An underwater gripper's push rod shuts two jaws through two links. This part joins the rod to the links. Datum: the axis of the links' common 4 mm pin, which lies across the rod; sizes in mm.
- The rod's shoulder is 15 behind the pin. It ends in an M6 stud, 8 long.
- The links are 4 thick, lie side by side, one on each side of the rod's axis, and have round ends of 4 radius. One swings up and one down, from 37 to 62° off the rod.
- It slides 11.5 between two cheeks 18.4 apart, which must keep the rod from turning.
- The rod pushes with 600 N. With the jaws shut, the links also push back with 574 N up and down, in planes 4.4 apart.
- Sea water.
- 200 a year.

The opposed link forces lie in different planes, so they twist the part about the rod with 574 N × 4.4 mm = 2.5 N m. That settles its shape: a block 18 mm wide, which has 0.2 mm of play at each cheek, and 11 mm high. The cheeks then hold the twist with about 230 N at its edges.

It is milled from 316 stainless, which stands both sea water and these edge loads. A slot 8.8 mm wide takes both links and is open above and below for their swing. It ends 6 mm behind the pin, 2 mm clear of their round ends. The arms beside it are 4.6 mm thick, and the pin presses on them with about 20 MPa.

Behind the slot 9 mm of M6 thread take the stud. It goes in with thread lock, because the cheeks keep the rod from turning only through this thread. The front is rounded about the pin, and the rear side edges have 3 mm chamfers.

The model, in OpenSCAD:

```openscad
// Crosshead. From its pin. It slides between the fork's cheeks, which keep the rod from turning.

$fn = 96;

HEEL_W = 18;
LINK_T = 4;
PIN_D = 4;
CROSS_H = 11;
CROSS_BACK = 15;
CROSS_SLOT = 6;
CROSS_CHAMFER = 3;
LEAD_THREAD = 6;

LINK_SLOT = LINK_T + 0.4;
SLOT_R = 2.1;
eps = 0.01;

// A round-topped block across the x axis, reaching down to -back.
module block(width, back) {
    rotate([90, 0, 90])
        linear_extrude(width, center = true) {
            circle(d = CROSS_H);
            translate([-CROSS_H / 2, -back])
                square([CROSS_H, back]);
        }
}

// The link's slot, open at the top, with rounded corners at its floor.
module slot() {
    rotate([90, 0, 0])
        linear_extrude(2 * CROSS_H, center = true)
            translate([-LINK_SLOT, -CROSS_SLOT])
                offset(r = SLOT_R)
                    translate([SLOT_R, SLOT_R])
                        square([2 * LINK_SLOT - 2 * SLOT_R, CROSS_BACK - 2 * SLOT_R]);
}

difference() {
    // The lower ends are chamfered.
    hull() {
        block(HEEL_W, CROSS_BACK - CROSS_CHAMFER);
        block(HEEL_W - 2 * CROSS_CHAMFER, CROSS_BACK);
    }

    slot();

    // Lead thread
    translate([0, 0, -CROSS_BACK - eps])
        cylinder(d = LEAD_THREAD, h = CROSS_BACK + eps);

    // Pin
    rotate([0, 90, 0])
        cylinder(d = PIN_D, h = 2 * HEEL_W, center = true);
}
```
